A gripping surface is needed for the palm side of a prosthetic finger's first segment, one on each of four fingers, 400 a year.
- It lies on a flat aluminium seat at the bottom of a recess 1.2 mm deep. The seat is 9.8 mm wide and 13.5 mm long, measured from its lower edge. Except in the middle 5.4 mm, metal closes the recess at that edge, and the corner's radius of 1.1 mm takes up the first 0.9 mm of the seat.
- In the middle of that edge the nose of a 1.5 mm thick steel link comes through when the finger is pushed shut. It needs 1 mm of room past the edge, 2 mm wide.
- A bag's handle presses on it with up to 245 N.
- Smooth handles must not slip, wet or dry, and the surface must stand above the metal round it.
- The back must suit bonding.

Grip on smooth handles asks for rubber with a broken surface. EPDM is pressed in a mould that gives it a flat back for bonding.

The pad measures 9.4 x 12 mm, which leaves 0.2 mm on each side in the recess. It must be bonded 1 mm above the seat's lower edge, which leaves 0.5 mm of the seat at the top. Set at the edge itself, its square back would ride up to 0.5 mm high on the corner's radius. At 1.5 mm thick it stands 0.3 mm above the metal, so the handle meets rubber first. 245 N lands first on the tips of its studs, 16 mm² in all, at about 16 MPa. That presses them flat, and the load then spreads over the pad's 110 mm² at about 2.2 MPa, which the rubber bears easily.

Twenty studs in staggered rows, 2 mm apart, rise another 0.45 mm. They taper from 1.3 mm at the foot to 1 mm, so they leave the mould cleanly, and water can escape between them.

The lower edge has a notch 2 mm wide and 1 mm deep for the link's nose. Bonded 1 mm up, the pad leaves the nose its 1 mm of room even without the notch, which adds 1 mm to spare. The stud above it is left out, because its foot would hang 0.2 mm over the notch.

The model, in build123d:

```python
"""Finger pad. The origin is the middle of its lower edge, on its back, and lies 1 mm above the seat's lower edge; z runs up the seat, and the studs point to -y."""

import math
from build123d import *

PAD_LENGTH = 12
PAD_HALF = 4.7
PAD_T = 1.5
NOTCH_HALF = 1
PAD_NOTCH = 1
STUD_PITCH, STUD_D, STUD_H = 2, 1.4, 0.45
X, Y, Z = Vector(1, 0, 0), Vector(0, 1, 0), Vector(0, 0, 1)


def belt(wheels):
    """The face inside a belt laid counter-clockwise round wheels (x, y, r); a negative r presses it in, no r is a corner."""
    wheels = [(Vector(w[0], w[1]), w[2] if len(w) > 2 else 0) for w in wheels]
    runs = []
    for (a, ra), (b, rb) in zip(wheels, wheels[1:] + wheels[:1]):
        way = (b - a).normalized().rotate(Axis.Z, -math.degrees(math.asin(max(-1, min(1, (rb - ra) / (b - a).length)))))
        runs.append((a + way.cross(Z) * ra, b + way.cross(Z) * rb, way))
    edges = []
    for (start, end, way), following in zip(runs, runs[1:] + runs[:1]):
        if (end - start).length > 1e-5:
            edges.append(Edge.make_line(start, end))
        if (following[0] - end).length > 1e-5:
            edges.append(Edge.make_tangent_arc(end, way, following[0]))
    return Face(Wire(edges))


def outline(corners):
    """The face inside corners (x, y) or (x, y, radius)."""
    points = [Vector(c[0], c[1]) for c in corners]
    if sum(a.cross(b).Z for a, b in zip(points, points[1:] + points[:1])) < 0:
        return outline(corners[::-1])
    wheels = []
    for k, corner in enumerate(corners):
        r = corner[2] if len(corner) > 2 else 0
        u, v = (points[k - 1] - points[k]).normalized(), (points[(k + 1) % len(points)] - points[k]).normalized()
        centre = points[k] + (u + v) * (r / u.cross(v).length) if r else points[k]
        wheels.append((centre.X, centre.Y, math.copysign(r, v.cross(u).Z)))
    return belt(wheels)


def box(x0, x1, y0, y1, r=0):
    return outline([(x0, y0, r), (x1, y0, r), (x1, y1, r), (x0, y1, r)])


SIDES = {"x": (Plane.YZ, X), "y": (Plane.XZ, Y), "z": (Plane.XY, Z)}


def slab(sketch, axis, start, end, mode=Mode.ADD):
    """Extrudes a sketch along an axis: on x it is (y, z), on y (x, z), on z (x, y)."""
    plane, way = SIDES[axis]
    return extrude([Pos(way * start) * (plane * f) for f in sketch.faces()], amount=end - start, dir=way, mode=mode)


def stud_places(half, start, end):
    """Staggered rows (across, along) of gripping studs."""
    step, across = STUD_PITCH * math.sin(math.radians(60)), int(half / STUD_PITCH)
    return [((i - row % 2 / 2) * STUD_PITCH, start + row * step) for row in range(int((end - start) / step) + 1) for i in range(-across + row % 2, across + 1)]


def stud(at, way, root=0.6):
    """A stud on a face at that point; its root lies under the face."""
    lean = 0.45
    return Solid.make_cone(STUD_D / 2 + lean * root / 4, STUD_D / 2 - lean * STUD_H, STUD_H + root, Plane(origin=Vector(at) - way * root, z_dir=way))


with BuildPart() as pad:
    slab(box(-PAD_HALF, PAD_HALF, 0, PAD_LENGTH, 0.8) - box(-NOTCH_HALF, NOTCH_HALF, -1, PAD_NOTCH, 0.3), "y", 0, -PAD_T)
    add([stud((x, -PAD_T, z), -Y, 0.3) for x, z in stud_places(PAD_HALF, 1.4, PAD_LENGTH - 1) if abs(x) < PAD_HALF - 1 and math.hypot(x, z) > 2 * PAD_NOTCH])

result = pad.part
```
